Pressed anywhere on its top, in a hurry and with up to 100 N, this button halts a robotic mower by moving a magnet 3 mm towards a sensor. It sits in a well of 81.4 x 49.4 mm with 11.7 mm corners; from the well's floor, a central guide sleeve runs from 20.5 mm below to 14.5 mm above, with a bore of 13.8 mm at its lower end that widens to 14.5 mm below a lead-in of 1.1 mm. Two 8.2 mm holes pass through the 2.2 mm floor at 22 mm to each side along the well's length, each ringed by a 10.4 mm return spring, and the 10 x 3 mm magnet's lower face must rest 22.5 mm below the floor. The button stands in sun, rain and frost, must be seen at once, and 100,000 are made a year.

A press on a corner must not jam it, and that decides the guide. A central post runs in the 33.9 mm of sleeve below the lead-in with about 0.36 mm of play. With the hand 42 mm off centre it slides as long as friction stays under 33.9 / (2 x 42) = 0.40, which is to be tested with dirt in the gap.

The cap is moulded in red ASA, which keeps its colour in sunlight. It measures 80 x 48 mm at the foot, leaves 0.7 mm to the well, and has a rounded top edge. Its rim stands 3 mm above the floor and lands there all round, so a blow does not reach the sensor.

The post is hollow, which lessens the sink mark on top, and its end takes the magnet. Faint rings will still show, as the post's wall is 2.9 mm at its root and the bosses' walls are 2.7 mm, under a top of 2.1 mm; a fine grain on the top helps to hide them. Two bosses pass through the floor's holes. Screws with wide washers on their ends hold the button against the springs.

The bosses end level with the floor's underside, so the washers bear on it with the magnet 22.5 mm below the floor. With bosses 0.3 mm longer, the springs would lift the button until its rim stands 3.3 mm above the floor and the magnet rests only 22.2 mm below it.

The part in OpenSCAD (millimetres):

```openscad
// Stop button. Heights are over the ground: the well's floor lies at z = 254.5. The well's length runs along y.

$fn = 96;
eps = 0.01;

SIDES = [-1, 1];  // left, right
PILOT = 2.8;  // for 3.5 screws
BOSS = 7.4;
SKIN = 2.5;  // from STOP_FLOOR up to the well's floor
STOP_TOP = 279.3;
STOP_SIZE = [48, 80];
STOP_CORNER = 11;
STOP_FLOOR = 252;
STOP_BOSS_END = STOP_FLOOR + SKIN - 2.2;  // level with the underside of the well's floor, which is 2.2 thick
STOP_TRAVEL = 3;
STOP_GUIDE = 22;
STOP_MAGNET_Z = 232;  // south pole down: 13 mT at the sensor, 23 mT when pressed, 22 mT when pressed at a corner
STOP_POST = 13.4;

foot = STOP_FLOOR + SKIN + STOP_TRAVEL;
wall_draft = 1.5;
top_fillet = 3.5;

// The hull of a round child set at the four corners of the button.
module stop_outline() {
    hull()
        for (x = SIDES, y = SIDES)
            translate([x * (STOP_SIZE[0] / 2 - STOP_CORNER), y * (STOP_SIZE[1] / 2 - STOP_CORNER), 0])
                children();
}

// The outline at z0, grown all round, narrowing toward z1.
module drafted(z0, z1, draft, grow = 0) {
    r = STOP_CORNER + grow;
    stop_outline()
        translate([0, 0, z0])
            cylinder(h = z1 - z0, r1 = r, r2 = r - (z1 - z0) * tan(draft));
}

// A round boss or hole, d across at z0, narrowing toward z1.
module peg(x, y, d, z0, z1, draft = 0.6) {
    h = z1 - z0;
    translate([x, y, z0])
        cylinder(h = h, r1 = d / 2, r2 = d / 2 - h * tan(draft));
}

// A blind pilot hole with a lead-in, from top up to bottom.
module pilot(x, y, top, bottom) {
    r = PILOT / 2;
    translate([x, y, 0])
        rotate_extrude()
            polygon([
                [0, top - 1],
                [r + 0.5, top - 1],
                [r + 0.5, top],
                [r + 0.07, top + 0.6],
                [r + 0.07 - (bottom - top) * tan(0.6), bottom],
                [0, bottom]
            ]);
}

// The drafted body with its rounded top edge.
module body() {
    zc = STOP_TOP - top_fillet;
    rc = STOP_CORNER - (zc - foot) * tan(wall_draft) - top_fillet / cos(wall_draft);
    steps = 24;
    stop_outline()
        rotate_extrude()
            polygon(concat(
                [[0, foot], [STOP_CORNER, foot]],
                [for (i = [0:steps])
                    let (a = wall_draft + (90 - wall_draft) * i / steps)
                    [rc + top_fillet * cos(a), zc + top_fillet * sin(a)]],
                [[0, STOP_TOP]]
            ));
}

module cap() {
    difference() {
        union() {
            difference() {
                body();
                drafted(STOP_TOP - 0.3, STOP_TOP + 1, -30, -6);  // the top's field
                drafted(foot - 1, STOP_TOP - 2.4, wall_draft, -2.2);
            }
            // screw bosses and the magnet's post
            for (s = SIDES)
                peg(0, s * STOP_GUIDE, BOSS, STOP_BOSS_END, STOP_TOP - 1, -0.6);
            peg(0, 0, STOP_POST, STOP_MAGNET_Z, STOP_TOP - 1, -0.6);
        }
        for (s = SIDES)
            pilot(0, s * STOP_GUIDE, STOP_BOSS_END, STOP_TOP - 3);
        peg(0, 0, 10.1, STOP_MAGNET_Z - 1, STOP_MAGNET_Z + 3, 0);
        peg(0, 0, 9.4, STOP_MAGNET_Z + 2, STOP_TOP - 2.4);
    }
}

cap();
```
